- This part stands behind a column of magnets in a laboratory rack. It carries magnetic flux from one block to the next, and holds the blocks in line while they are glued.
- The column is two neodymium blocks, each 40 long, 15 wide and 8 thick, end to end, with opposite poles facing out.
- Some plates carry a column on one broad face, others on both.
- The pocket that takes the stack is 80.8 long and 15.4 wide.
- Mass: 55 g at most, since the rack's weight is limited.
- No load beyond the magnets' own pull. It is shut in, but damp may reach it before assembly.
- 6,000 a year, at the lowest cost.

Flux wants iron, so the plate is mild steel. The blocks also cling to it while the epoxy cures. It is a plain bar 80 x 15 x 5 mm: length and width match the two blocks and leave play in the pocket, and both broad faces are free for magnets.

Thickness is a trade between flux and mass. At 5 mm the section is 75 mm², which carries about 75 x 1.8 T = 0.135 mWb before the steel saturates; anything beyond that leaks out behind. The plate weighs 47 g. At 6 mm it would weigh 56.5 g, over the limit.

15 x 5 is a stock size of bright drawn flat bar, so the only cut is to length. Hot-rolled bar is cheaper but can run 0.75 mm over in width, and the pocket has only 0.4 mm to spare. The pieces are sawn, tumbled to take off the burrs and zinc plated against rust. There are no holes, because glue holds everything.

The model, in FreeCAD:

```python
"""Backing plate."""

import FreeCAD as App
import Part
from FreeCAD import Vector

MAGNET_L = 40
MAGNET_W = 15
BLOCKS = 2
BACKING_T = 5
COLUMN_L = BLOCKS * MAGNET_L

plate = Part.makeBox(
    BACKING_T,
    MAGNET_W,
    COLUMN_L,
    Vector(-BACKING_T / 2, -MAGNET_W / 2, -COLUMN_L / 2),
)

result = plate
Part.show(result)
```
